We need the plate that ties together the tops of four frame posts in a self-driving vacuum cleaner, 12 a year. Datum is the mast's axis; x runs astern.

- Posts: 30 mm square, below the plate, at x 55 and 225, y ±158.5.
- Mast: 70 mm tube, passing through. Its guide hangs below on four M5 screws on a 112 mm circle, at 45°, and must be able to shift by 1.5 mm, for which its own screw holes are 8 mm.
- Two 20 mm guide rods at x 290, y ±130, held sideways only.
- Two 14 mm hood pegs at x 302, y ±30, dropping in from above.
- Radio: two M4 screws at x 150, y ±60.
- Cable bundle at x 150, y −120, in a bought grommet for a 56 mm hole.

The console's cheeks stand 352 mm apart around it. A 150 N push on the mast's head puts about 140 N sideways on the guide. Indoor use.

Everything here meets one flat level, so a single flat plate does the job. It is laser-cut from 4 mm S235, which welds to the posts. Four millimetres gives an M5 thread five turns and an M4 nearly six, so guide and radio need no nuts.

The plate is 388 × 347 mm. Its long edges lie flush with the posts' outer faces and leave 2.5 mm to each console cheek. The mast's hole is 76 mm, 3 mm clear all round, so that the guide and not the plate locates the mast.

The rod holes are 20.3 mm. They are drilled after cutting, as are the tapped holes, because the rods' fit depends on them. The peg holes are 15 mm, which leaves the hood 0.5 mm of play each way. The plate is powder-coated with the frame, with its threads and rod holes masked.

The part in CadQuery (millimetres):

```python
"""Top plate. The mast's axis, the brief's datum, is at x = 110 here; z = 0 is the underside, on the posts."""

from math import cos, radians, sin
import cadquery as cq

PEG_D = 14
ROOF_PEG = (412, 30)
CONSOLE_HALF = 180
CHEEK_T = 4
SHIM_T = 2
MAST_X = 110
MAST_D = 70
GUIDE_PCD = 112
POST = 30
RIVET_FLANGE = 0.5
TOWER_Y = CONSOLE_HALF - CHEEK_T - SHIM_T - RIVET_FLANGE - POST / 2
PLATE_T = 4
WIDE_GROMMET_D = 56
TOP_HOLE = (260, -120)
LIFT_X = 400
ROD_Y = 130
ROD_D = 20
MODEM_AT, MODEM_EARS = (260, 0), 120
SIDES = (-1, 1)


def around(pcd, count, first=45):
    return [(pcd / 2 * cos(radians(first + 360 * k / count)), pcd / 2 * sin(radians(first + 360 * k / count))) for k in range(count)]


GUIDE_SCREWS = [(MAST_X + x, y) for x, y in around(GUIDE_PCD, 4)]
RODS = [(LIFT_X, s * ROD_Y) for s in SIDES]


def plan_rectangle(x, half, radius):
    return (
        cq.Workplane("XY")
        .center(sum(x) / 2, 0)
        .rect(x[1] - x[0], 2 * half)
        .extrude(PLATE_T)
        .edges("|Z")
        .fillet(radius)
    )


MODEM_HOLES = [(MODEM_AT[0], MODEM_AT[1] + s * MODEM_EARS / 2) for s in SIDES]

plate = (
    plan_rectangle((MAST_X - 62, LIFT_X + 36), TOWER_Y + POST / 2, 10)
    .faces(">Z")
    .workplane(origin=(0, 0, 0))
    .pushPoints([(MAST_X, 0)])
    .hole(MAST_D + 6)
    .pushPoints(RODS)
    .hole(ROD_D + 0.3)
    .pushPoints([(ROOF_PEG[0], s * ROOF_PEG[1]) for s in SIDES])
    .hole(PEG_D + 1)
    .pushPoints([TOP_HOLE])
    .hole(WIDE_GROMMET_D)
    .pushPoints(GUIDE_SCREWS)
    .hole(5)
    .pushPoints(MODEM_HOLES)
    .hole(4)
)

result = plate
```
